Design the shaft of a brushless gearmotor, 600 a year. Positions are along the axis from the gearbox's joint face, positive toward the motor.

- Hypoid pinion: 8 mm shank, 12 long, shoulder at -11, with a 3 mm cross hole at -7.5.
- Seal 14 x 26 x 7, from -3 to 4, fitted over the pinion end; grease on the pinion side.
- Bearing 6002 from 6.3 to 15.3, held in the housing. It locates the shaft.
- Magnet ring: bore 40, from 24 to 38, bonded.
- Bearing 6000 from 52 to 60, free to slide in its housing.
- Brake hub: bore 8, from 69 to 79, with a 2 mm key.

Torque is 0.75 N m, 1.0 at peak, and the brake holds 1 N m. Speed is 2,550 rpm. The pinion thrusts up to 220 N both ways. The opening round the pinion end is 22 mm.

Everything sits on one axis, so the shaft is turned from C45 and steps down from a 44 mm collar toward both ends. The collar stops the magnet ring, whose 39.96 mm seat leaves room for adhesive.

Thrust goes both ways, so the 6002's inner ring is held between a 19 mm shoulder and a circlip in a 14.3 mm groove. The seal runs on its own 14 mm land, smaller than the 15 mm bearing seat behind it. A 20° cone leads the lip up from the 12 mm nose. The land is hardened, then ground together with the journals.

The nose is bored 8 mm for the pinion, with a 2 mm wall. If the cross pin alone carried 1 N m, it would press each wall with 100 N, or 17 N/mm².

At the tail, the brake key sees 250 N on 0.8 x 6 mm, about 52 N/mm². A second circlip groove at 79.2 keeps the hub on.

The model, in build123d:

```python
"""Rotor shaft."""

import math
from build123d import *

CUT = Mode.SUBTRACT
B6000 = (10, 26, 8)
B6002 = (15, 32, 9)
MOTOR_SEAL = (14, 26, 7)
TIGHT = 0.01
ROTOR_CONES = {1: 1}
CONE_ANGLE = 20
BRAKE_KEY = (2, 8, 1.2, 8, 74.5)
SHIELD_Z = 66
STACK_Z = (26, 36)
ROTOR_BORE = 40
FRONT_SEAT = 6.3
REAR_SEAT = 52
BRAKE_PLATE = 3
BRAKE_HUB = 10
PINION_BEARING_Z = (FRONT_SEAT, FRONT_SEAT + B6002[2])
PINION_CLIP, PINION_GROOVE, GROOVE_COLLAR = (14.3, 1), 1.1, 1.5  # DIN 471 on the bearing's journal, against the hypoid pinion's thrust: groove diameter and thickness, groove width, journal beyond it
PINION_CLIP_Z = FRONT_SEAT - PINION_GROOVE
LAND_END = PINION_CLIP_Z - GROOVE_COLLAR
ROTOR_SHAFT = [(12, -11, -5.3), (MOTOR_SEAL[0], -5.3, LAND_END), (B6002[0] + TIGHT, LAND_END, PINION_BEARING_Z[1]), (19, PINION_BEARING_Z[1], 21), (44, 21, STACK_Z[0] - 2),
               (ROTOR_BORE - 0.04, STACK_Z[0] - 2, STACK_Z[1] + 2), (14, STACK_Z[1] + 2, REAR_SEAT),
               (B6000[0] + TIGHT, REAR_SEAT, SHIELD_Z + BRAKE_PLATE), (BRAKE_KEY[3] - 0.02, SHIELD_Z + BRAKE_PLATE, 83)]
SHANK_D, SHANK_L, CROSS_PIN_D, CROSS_PIN_Z, SHAFT_CLIP, CLIP_Z = 8, 12, 3, -7.5, (7.6, 0.8), SHIELD_Z + BRAKE_PLATE + BRAKE_HUB + 0.2


def outline(points, r=0):
    """A polygon, its corners rounded by r."""
    with BuildSketch() as sketch:
        Polygon(*points, align=None)
        if r:
            fillet(sketch.vertices(), r)
    return sketch.sketch


def discs(d, points=((0, 0),)):
    with BuildSketch() as sketch:
        with Locations(*points):
            Circle(d / 2)
    return sketch.sketch


def band(circles):
    """The outline that a band takes round circles (x, y, r), given anticlockwise."""
    runs = []
    for (x0, y0, r0), (x1, y1, r1) in zip(circles, circles[1:] + circles[:1]):
        out = math.atan2(y1 - y0, x1 - x0) - math.acos((r0 - r1) / math.hypot(x1 - x0, y1 - y0))
        runs.append(out)
    rim = lambda c, a: (c[0] + c[2] * math.cos(a), c[1] + c[2] * math.sin(a))
    with BuildSketch() as sketch:
        with BuildLine():
            for k, circle in enumerate(circles):
                sweep_by = (runs[k] - runs[k - 1]) % math.tau
                ThreePointArc(rim(circle, runs[k - 1]), rim(circle, runs[k] - sweep_by / 2), rim(circle, runs[k]))
                Line(rim(circle, runs[k]), rim(circles[(k + 1) % len(circles)], runs[k]))
        make_face()
    return sketch.sketch


def along_x(sketch, x0, x1, mode=Mode.ADD):
    """Extrudes a sketch in (y, z); along_z takes (x, y)."""
    extrude(Plane.YZ.offset(x0) * sketch, amount=x1 - x0, dir=(1, 0, 0), mode=mode)


def along_z(sketch, z0, z1, mode=Mode.ADD):
    extrude(Plane.XY.offset(z0) * sketch, amount=z1 - z0, dir=(0, 0, 1), mode=mode)


def holes(axis, level, points, d, depth=7):
    """Holes along an axis, reaching depth to each side of a level."""
    with Locations({"x": Plane.YZ.offset(level), "y": Plane.XZ.offset(-level), "z": Plane.XY.offset(level)}[axis]):
        with Locations(*points):
            Hole(d / 2, depth)


def turned(profile, mode=Mode.ADD):
    """Revolves a closed profile of (diameter, z) about z."""
    revolve(Plane.XZ * outline([(d / 2, z) for d, z in profile]), Axis.Z, mode=mode)


def stepped(rows, edge=0.4, cones={}):
    """The outside of a shaft of rows (diameter, from, to), with a lead-in on each step; that of a row in cones is long and flat."""
    points = []
    for k, (d, z0, z1) in enumerate(rows):
        before, after = rows[k - 1][0] if k else 0, rows[k + 1][0] if k + 1 < len(rows) else 0
        rise, run = (cones[k], cones[k] / math.tan(math.radians(CONE_ANGLE))) if k in cones else (edge, edge)
        points += [(d - 2 * rise, z0), (d, z0 + run)] if d > before else [(d, z0)]
        points += [(d, z1 - run), (d - 2 * rise, z1)] if d > after else [(d, z1)]
    return [p for k, p in enumerate(points) if not k or math.dist(p, points[k - 1]) > 0.001]


def shaft(rows, edge=0.4, cones={}):
    turned([(0, rows[0][1]), *stepped(rows, edge, cones), (0, rows[-1][2])])


def keyseat(key):
    width, length, depth, d, z = key
    along_x(band([(0, z - (length - width) / 2, width / 2), (0, z + (length - width) / 2, width / 2)]), d / 2 - depth, d / 2 + 1, CUT)


nose = ROTOR_SHAFT[0][1]
with BuildPart() as part:
    shaft(ROTOR_SHAFT, 0.3, ROTOR_CONES)
    holes("z", nose, [(0, 0)], SHANK_D, SHANK_L + 1)
    holes("z", nose, [(0, 0)], SHANK_D - 0.2, SHANK_L + 3)
    holes("x", 0, [(0, CROSS_PIN_Z)], CROSS_PIN_D, 10)
    along_z(discs(10) - discs(SHAFT_CLIP[0]), CLIP_Z, CLIP_Z + SHAFT_CLIP[1] + 0.1, CUT)  # DIN 471 groove
    along_z(discs(B6002[1]) - discs(PINION_CLIP[0]), PINION_CLIP_Z, FRONT_SEAT, CUT)  # DIN 471 groove
    keyseat(BRAKE_KEY)

result = part.part
```
